This is the roof of the housing round the foot of a robot's column. Its top is level with the cabinet in front, 760 mm above the floor.

From the column's axis, the housing's rear face is at -105 mm, its sides are at ±145 mm, and the cabinet begins at +104 mm. The housing's two upright rear corners are rounded to 4 mm. Each side wall has an upright groove, from -18 to +18 mm front to back, whose floor is 125 mm from the axis; it stays open at the top. The groove's front edge is rounded to 4 mm too. The walls are fitted later and end 757.5 mm above the floor.

The column is 180 mm square with 20 mm corner radii. A 210 mm square frame, fixed to it, lies on the roof and holds it. Nothing heavy stands here, only a hand or a tool. Indoors, 120 a year.

With a frame holding it round the column and no real load, a flat sheet is enough. It is 2 mm DC01, cut by laser without a fold, then welded to the frame and coated with the column.

It measures 208 by 290 mm. The rear and both sides are flush with the housing, and the front stops 1 mm short of the cabinet, so that the two never bind. Its underside is at 758 mm, which leaves 0.5 mm over the walls. Its two rear corners and the two at the grooves' front edges are rounded to 4 mm, as the housing's are. Square ones would stand 1.7 mm out past those, where a hand can catch on them.

The opening is 188 mm square with 24 mm corners, 4 mm clear of the column all round. The frame covers that gap and laps the sheet by 11 mm at the sides. Two notches, 36 by 20 mm, continue the grooves through the edge. The narrowest strip, 9 mm at the front, lies under the frame, which supports it.

The model, in FreeCAD:

```python
"""Housing top. Z is the column's axis, the cabinet lies toward +x, and z = 0 is the upper face, 760 mm above the floor."""

import FreeCAD as App
import Part
from FreeCAD import Vector

BOTH = (1, -1)


def block(x0, x1, y0, y1, z0, z1):
    corner = Vector(min(x0, x1), min(y0, y1), min(z0, z1))
    return Part.makeBox(abs(x1 - x0), abs(y1 - y0), abs(z1 - z0), corner)


COLUMN_W = 180
COLUMN_CORNER = 20
SHEET = 2
CABINET_SIDE = 145
CABINET_REAR = 104
HOUSING_REAR, GROOVE_X, GROOVE_Y = -105, 18, 125
COLUMN_FACE = COLUMN_W / 2


def column_section(grow=0):
    """The column, grown all round, as a solid through the sheet."""
    half = COLUMN_FACE + grow
    column = block(-half, half, -half, half, -SHEET, 0)
    upright = [e for e in column.Edges if e.BoundBox.ZLength > SHEET / 2]
    return column.makeFillet(COLUMN_CORNER + grow, upright)


top = block(HOUSING_REAR, CABINET_REAR - 1, -CABINET_SIDE, CABINET_SIDE, -SHEET, 0)
top = top.cut(column_section(4))
for side in BOTH:
    top = top.cut(block(-GROOVE_X, GROOVE_X, side * GROOVE_Y, side * CABINET_SIDE, -SHEET, 0))
corners = [Vector(x, side * CABINET_SIDE, -SHEET / 2) for x in (HOUSING_REAR, GROOVE_X) for side in BOTH]
top = top.makeFillet(2 * SHEET, [e for e in top.Edges if any((e.CenterOfMass - c).Length < 1e-4 for c in corners)])  # flush with the housing's rounded corners

result = top
Part.show(result)
```
